Two identical side plates carry a camera housing on its tilt shaft, with 2.5 kg between them and up to 4 N m at the end stops; that makes 20 a year, for outdoor use. From the tilt axis, each plate sits on a 6 mm shaft seat 6 mm long with a flat facing rearward, and meets the housing's floor 29 mm up, where M3 screws come down 7.5 mm ahead and behind. A fixed bearing piece stands 1.1 mm inside the plate: a 3 mm pin on a 13 mm radius must meet its level edge, 10 mm above and behind the axis, at 65 degrees up, and its other stop face, with the pin 147 degrees forward of upright, at 110 degrees down. On one side a 3 x 12 mm magnetic switch must pass a magnet at 12 mm radius.

The plate takes screws, a switch and a set screw in its edges, so thickness decides. I use 6.35 mm 6061 plate, which leaves 1.6 mm beside the 3.1 mm switch hole and clamps well on the 6 mm seat. The outline is a 12.5 mm radius round the shaft with a straight-sided top, cut by laser; all holes are then made in a jig.

The stop pin's hole lies 37 degrees forward of upright: 110 degrees of tilt take the pin to the lower face at 147, and 65 degrees back to the level edge. If both pins touch and share 4 N m, each takes 2 / 0.013 = 154 N at the lower face. The level edge pushes straight up on a pin 28 degrees behind upright, so the lever there is only 13 x sin 28 = 6.1 mm, and each pin takes 2 / 0.0061 = about 330 N. One pin will touch first, though, and can take it all, 4 / 0.0061 = about 660 N, so that is the load to size the pins for. It acts about 2.4 mm out from the plate and bends a 3 mm pin with 660 x 2.4 / 2.65 = about 600 MPa. Soft pins would give, so these must be hardened stainless dowels.

The housing's screws have 9 mm of thread in the top edge. The switch hole runs down between them to 10 mm above the axis. Both plates get it, although one switch is fitted, so there is only one part to make.

The model, in CadQuery:

```python
"""Cheek, drawn flat about the tilt axis at mid-thickness: x is forward, y up."""

import math
import cadquery as cq

THICK = 6.35
PIN_FIT = 0.02  # interference of pressed pins
PITCH = {2.5: 0.45, 3: 0.5, 4: 0.7, 5: 0.8, 10: 0.75, 16: 1.5}  # ISO metric; M10 and M16 are fine threads
SIDES = (-1, 1)  # behind, ahead
EYE_D = 19.98
CHEEK_R = 12.5
CHEEK_SCREW_X = 7.5
CHEEK_BORE = 6
TILT_RANGE = (-65, 110)
STOP_PIN_D = 3
STOP_PIN_R = 13
STOP_PIN_ANGLE = -TILT_RANGE[0] - math.degrees(math.acos((EYE_D + STOP_PIN_D) / 2 / STOP_PIN_R))  # forward from upright
STOP_PIN_AT = (STOP_PIN_R * math.sin(math.radians(STOP_PIN_ANGLE)), STOP_PIN_R * math.cos(math.radians(STOP_PIN_ANGLE)))
HOME_SWITCH = (3, 12)
HOME_SEAT = 10
CASE_LOW = 29


def holes(body, plane, origin, d, depth, places):
    """Holes that go into the body from each place, along the plane's normal."""
    tool = cq.Workplane(plane, origin=origin).pushPoints(places).circle(d / 2).extrude(depth)
    return body.cut(tool)


def tapped(body, plane, origin, m, depth, places):
    """Blind threads, with three pitches of core hole under them."""
    body = holes(body, plane, origin, m, depth, places)
    return holes(body, plane, origin, m - PITCH[m], depth + 3 * PITCH[m], places)


cheek = (
    cq.Workplane("XY")
    .moveTo(-CHEEK_R, 0)
    .threePointArc((0, -CHEEK_R), (CHEEK_R, 0))
    .lineTo(CHEEK_R, CASE_LOW)
    .lineTo(-CHEEK_R, CASE_LOW)
    .close()
    .moveTo(0, 0)
    .circle(CHEEK_BORE / 2)
    .moveTo(*STOP_PIN_AT)
    .circle((STOP_PIN_D - PIN_FIT) / 2)
    .extrude(THICK / 2, both=True)
)
cheek = tapped(cheek, "XZ", (0, CASE_LOW, 0), 3, 9, [(s * CHEEK_SCREW_X, 0) for s in SIDES])
cheek = holes(cheek, "YZ", (-CHEEK_R, 0, 0), 3, CHEEK_R, [(0, 0)])
cheek = holes(cheek, "XZ", (0, CASE_LOW, 0), HOME_SWITCH[0] + 0.1, CASE_LOW - HOME_SEAT, [(0, 0)])

result = cheek
```
